- Base plate of a 60 kg indoor robot; everything fastens to it. 100 a year.
- Datum: plate centre, y rearward, mm.
- Welded round it: steel rim 15 x 2, inside 468 x 516, R56.
- Wheels 150 x 55 at x ±163 to ±218, axle at y 0, 43 above the top face. They leave downwards after sliding 8.5 outward. Arms at x ±139 to ±159, R42 round the axle, drop 10.6.
- Casters at (±123, ±198) swivel within Ø86. Their welded brackets have 6 x 10 tenons at (±49, ±25) from each.
- Arm pivots (±149, -135): M5 at ±(17.2, 11), 5 mm dowels at ±(17.2, -11).
- From below, M8: (±45, -157), (±95, 140), (±185, 110). M6: (±149, 85), (±52, -65), (±52, 190), (±200, -205). M4: (±45, -243), (±219, ±140).
- From above, M6: (±84, -60). M4: (±54, -182), (±54, -218).
- M12 sensors (±190, 232); earth stud (-110, 90).
- Worst load: 590 N on one wheel.

Rim and brackets are steel and welded on, so the plate is steel too: 4 mm S235, laser-cut in one piece. That thickness gives an M6 screw four turns of thread, so the screws that come from above are tapped straight into the plate. Those from below pass through clearance holes.

The wheel openings are stepped. The outer part, x 161 to 228 and 160 long, leaves 2 mm inside the tyre, and 1.5 mm outside it once the wheel has slid out to drop. The inner part is only 92 long, enough for the R42 arm, and keeps metal near the pivots. Outside each wheel just 6 mm of plate remains, which relies on the welded rim for stiffness.

Caster holes are 92 mm, 3 mm clear of the swivelling wheel. The tenon slots have 0.2 mm of play all round, so the brackets centre themselves for welding. Dowel holes are finished 0.01 mm under size for a press fit; they place the pivots, and the M5 screws clamp them.

The part in build123d (millimetres):

```python
"""Chassis plate."""

from typing import NamedTuple
from build123d import *

SIDES = (1, -1)  # the robot's left (+x) and right; its front is -y
WELD_GAP = 0.1  # between plate and rim, which is clamped round the plate before its own seams are welded
CLEAR = {3: 3.4, 4: 4.5, 5: 5.5, 6: 6.6, 8: 9}  # clearance holes
BASE_W, BASE_L, CORNER = 466, 514, 55
CHASSIS_Z, CHASSIS_T = 28, 4  # plate thickness
CHASSIS_TOP = CHASSIS_Z + CHASSIS_T
RIM_GAP = 1
TAB_SCREW = 14
FRONT_TAB_PITCH = 90
SIDE_TAB_Y = 140
CASTER_X = 123
CASTER_Y = 198
CASTER_HOLE = 92
BRACKET_SPAN = CASTER_HOLE
BRACKET_W = 60
BRACKET_T = 6
TENON_W = 10
TENON_PLAY = 0.2
ARM_X = 149
ARM_L = 135
SPRING_ARM = 220
CLEVIS_GAP = 22.4
LUG_T = 12
CLEVIS_PITCH = 22
DOWEL_D = 5
WELL_OUT, WELL_STEP, WELL_IN, WELL_L, ARM_WELL_L = 228, 161, 135, 160, 92  # openings for wheel and arm
SPRING_Y = SPRING_ARM - ARM_L
BATTERY = (136, 354, 108)
RUNNER_X = 52
RUNNER_BOLTS = (-65, 190)
THIN_T = 2
STRAP_Y = -60
STRAP_FOOT = 24
STRAP_SPAN = BATTERY[0] + 4
STRAP_SCREW_X = STRAP_SPAN / 2 + THIN_T + STRAP_FOOT / 2
LIDAR_Y = -200
STAND_BOLTS = (108, 36)


class Barrel(NamedTuple):
    """A bought panel-mounted part: its head, and the threaded barrel behind it."""
    head_d: float
    head_h: float
    thread: float
    length: float


CLIFF_SENSOR = Barrel(16, 2, 12, 35)
BARREL_PLAY = 0.3


def both(*points):
    """The points and their mirror images across the middle plane."""
    return [(side * x, y) for x, y in points for side in SIDES]


def grid(w, l):
    return both((w / 2, -l / 2), (w / 2, l / 2))


def above(points, z):
    return [Pos(x, y, z) for x, y in points]


def plan(places):
    return [(place.position.X, place.position.Y) for place in places]


CASTERS = [Pos(x, y) * Rot(0, 0, 180 * (y < 0)) for x, y in grid(2 * CASTER_X, 2 * CASTER_Y)]
CLEVISES = above(both((ARM_X, -ARM_L)), CHASSIS_TOP)
CLEVIS_BOLTS, CLEVIS_DOWELS = ([(side * (CLEVIS_GAP + LUG_T) / 2, side * way * CLEVIS_PITCH / 2) for side in SIDES] for way in SIDES)
CLEVIS_SCREWS, DOWELS = (plan(clevis * Pos(*hole) for clevis in CLEVISES for hole in holes) for holes in (CLEVIS_BOLTS, CLEVIS_DOWELS))
TENONS = grid(BRACKET_SPAN + BRACKET_T, BRACKET_W - TENON_W)
SPRINGS = both((ARM_X, SPRING_Y))
FRONT_PILLARS = both((45, -157))
REAR_PILLARS = both((95, 140))
LOWER_PILLARS = FRONT_PILLARS + both((185, 110)) + REAR_PILLARS
RUNNER_SCREWS = both(*[(RUNNER_X, y) for y in RUNNER_BOLTS])
STRAP_SCREWS = both((STRAP_SCREW_X, STRAP_Y))
REAR_CLIFFS = both((190, 232))  # they look straight down, 50 before the casters as the robot backs
SLOT_PILLARS = both((200, -205))
SHELL_SCREWS = both((FRONT_TAB_PITCH / 2, TAB_SCREW - BASE_L / 2)) + grid(BASE_W - 2 * TAB_SCREW, 2 * SIDE_TAB_Y)
STAND_SCREWS = [(x, y + LIDAR_Y) for x, y in grid(*STAND_BOLTS)]
CHASSIS_EARTH = (-110, 90)


def circles(points, d):
    with BuildSketch() as holes:
        with Locations(*points):
            Circle(d / 2)
    return holes.sketch


def rounded(w, l, r, inset=0):
    with BuildSketch() as outline:
        RectangleRounded(w - 2 * inset, l - 2 * inset, r - inset)
    return outline.sketch


def base_plan(inset):
    return rounded(BASE_W, BASE_L, CORNER, inset)


def wheel_well():
    with BuildSketch() as well:
        with Locations((WELL_STEP, 0)):
            Rectangle(WELL_OUT - WELL_STEP, WELL_L, align=(Align.MIN, Align.CENTER))
            Rectangle(WELL_STEP - WELL_IN, ARM_WELL_L, align=(Align.MAX, Align.CENTER))
        fillet(well.vertices(), CHASSIS_T)
        mirror(about=Plane.YZ)
    return well.sketch


CHASSIS_TAPS = {4: STAND_SCREWS, 6: STRAP_SCREWS}

with BuildPart() as plate:
    with BuildSketch():
        add(base_plan(WELD_GAP - RIM_GAP))
        add(wheel_well(), mode=Mode.SUBTRACT)
        add(circles(plan(CASTERS), CASTER_HOLE), mode=Mode.SUBTRACT)
        with Locations(*plan(CASTERS)), Locations(*TENONS):
            Rectangle(BRACKET_T + 2 * TENON_PLAY, TENON_W + 2 * TENON_PLAY, mode=Mode.SUBTRACT)
        add(circles(LOWER_PILLARS, CLEAR[8]), mode=Mode.SUBTRACT)
        add(circles(RUNNER_SCREWS + SLOT_PILLARS + SPRINGS, CLEAR[6]), mode=Mode.SUBTRACT)
        add(circles(CLEVIS_SCREWS, CLEAR[5]), mode=Mode.SUBTRACT)
        add(circles(SHELL_SCREWS, CLEAR[4]), mode=Mode.SUBTRACT)
        add(circles(DOWELS, DOWEL_D - 0.01), mode=Mode.SUBTRACT)
        add(circles(REAR_CLIFFS, CLIFF_SENSOR.thread + BARREL_PLAY), mode=Mode.SUBTRACT)
        add(circles([CHASSIS_EARTH], 4), mode=Mode.SUBTRACT)
        for d, points in CHASSIS_TAPS.items():
            add(circles(points, d), mode=Mode.SUBTRACT)
    extrude(amount=CHASSIS_T)

result = plate.part
```
